- An upright panel between a large drawer and two small ones in a media cabinet; it also props the shelf.
- Datum: floor of the housing below, mid-depth, mid-thickness.
- Housings in floor and shelf are 22.4 mm wide; their bottoms are 327 mm apart.
- A front upright, 22 mm wide, and a rear rail stand 400 mm apart, with the panel between them. Slides must lie flush with the upright's sides.
- Slide screws, 4 mm, enter 11.8 mm at 131.5 and 3.5 mm ahead of the datum and 124.5 mm behind it. Heights: 165.5 mm on the large drawer's side, 93 and 238 mm on the other.
- The large drawer weighs 25 kg loaded, half of it on this panel.
- Hidden; humidity changes with the seasons.
- 1,200 a year, for left and right positions.

Solid maple 400 mm wide would move by some 5.6 mm in a year if its grain stood upright, and here it is held between two glued rails. I therefore use 22 mm veneered MDF, which keeps its size. It is also as thick as the upright, so both faces give the slides a true plane.

The panel is a plain rectangle, 400 x 327 mm, sawn from sheet. The housings locate it, so its edges need no tongues or rebates. The housings have 0.4 mm of room for sheet at its thickest.

Nine 2.8 mm holes go right through. Slides on opposite faces sit at different heights, so their screws never meet, although two of them together would be longer than the panel is thick. Drilled from one side only, the same panel works on the left and on the right.

The model, in CadQuery:

```python
"""Partition."""

import cadquery as cq

DEPTH = 450
FRAME_T = 22
PLY = 6  # the cabinet's back, where it covers the rear rail
SHELF_Z, SHELF_T = 404, 15
FLOOR_Z = 70
HOUSING = 4  # partitions in floor and shelf
OPEN_Z = 99
OPEN_H = 265
RAIL_H = 25
MID_Z = OPEN_Z + OPEN_H / 2
SHALLOW_H = (OPEN_H - RAIL_H) / 2
INSIDE_D = DEPTH - PLY - 2 * FRAME_T
PILOT = 2.8
LIP_T = 10
FRONT_T = 20
BOX_D = 400
BOX_T = 15
CASE_HOLES, BOX_HOLES = (67, 195, 323), (35, 179, 323)  # from the slide's front end
BOX_Y, SIDE_L = FRONT_T - LIP_T, BOX_D - BOX_T
BOX_MIDDLE = BOX_Y + SIDE_L / 2
SHALLOWS_Z = (MID_Z - (RAIL_H + SHALLOW_H) / 2, MID_Z + (RAIL_H + SHALLOW_H) / 2)
SLIDE_Y = BOX_MIDDLE - BOX_HOLES[1]  # just behind the front frame
SLIDE_CASE_Y = [SLIDE_Y + y for y in CASE_HOLES]

PARTITION_Y, PARTITION_Z = FRAME_T + INSIDE_D / 2, FLOOR_Z - HOUSING

result = (
    cq.Workplane("XY")
    .box(FRAME_T, INSIDE_D, SHELF_Z - SHELF_T + HOUSING - PARTITION_Z, centered=(True, True, False))
    .copyWorkplane(cq.Workplane("YZ", origin=(FRAME_T / 2, 0, 0)))
    .pushPoints([(y - PARTITION_Y, z - PARTITION_Z) for y in SLIDE_CASE_Y for z in (MID_Z, *SHALLOWS_Z)])
    .hole(PILOT)
)
```
